- Keeps a shock absorber's eye central between two link plates, one spacer on each side of the eye.
- Datum: the shock's middle plane. The eye is 20 mm wide and 26 mm across; its faces are at ±10. The plates' inner faces are at ±23.2.
- A fixed 15.95 mm pin runs through eye and plates. The plates are clamped against the pin's own shoulders.
- The eye rocks a few degrees on the pin and must stay free.
- Side load: the shock's own 0.4 kg on a side slope.
- Mud and water.
- 240 a year.

Nothing clamps this ring, and it carries only a few newtons, so strength doesn't choose the material. Aluminium 6061 turns quickly from bar, and powder coat protects it from the wet.

The space between eye and plate is 23.2 - 10 = 13.2 mm. I make the spacer 12.7 mm long. The 0.5 mm left on each side lets the eye rock without rubbing hard, and still holds the shock close to the middle.

The bore is 16.5 mm, loose on the 15.95 mm pin, so it slides on by hand at assembly. With an outside of 20 mm the wall is 1.75 mm, and the ring bears on the flat face of the 26 mm eye. Both ends are alike, so it can't be fitted the wrong way.

The part in FreeCAD (millimetres):

```python
"""Narrow shock spacer. Z runs along the pin; z = 0 is the end at the eye, 10.5 mm out from the shock's middle plane."""

import FreeCAD as App
import Part
from FreeCAD import Vector

PLATE = 6.35
BUSH_FLANGE, END_PLAY = 1.1, 0.5
MAIN_U = 39.1
NARROW_U = MAIN_U - 2 * (PLATE + BUSH_FLANGE + END_PLAY)
PIN_D = 16
EYE_W = 20


def sleeve(outside, bore, length, edge=0.3):
    tube = Part.makeCylinder(outside / 2, length).cut(Part.makeCylinder(bore / 2, length))
    rims = [e for e in tube.Edges if isinstance(e.Curve, Part.Circle)]
    return tube.makeChamfer(edge, rims)


half = NARROW_U

result = sleeve(20, PIN_D + 0.5, half - EYE_W / 2 - END_PLAY)
Part.show(result)
```
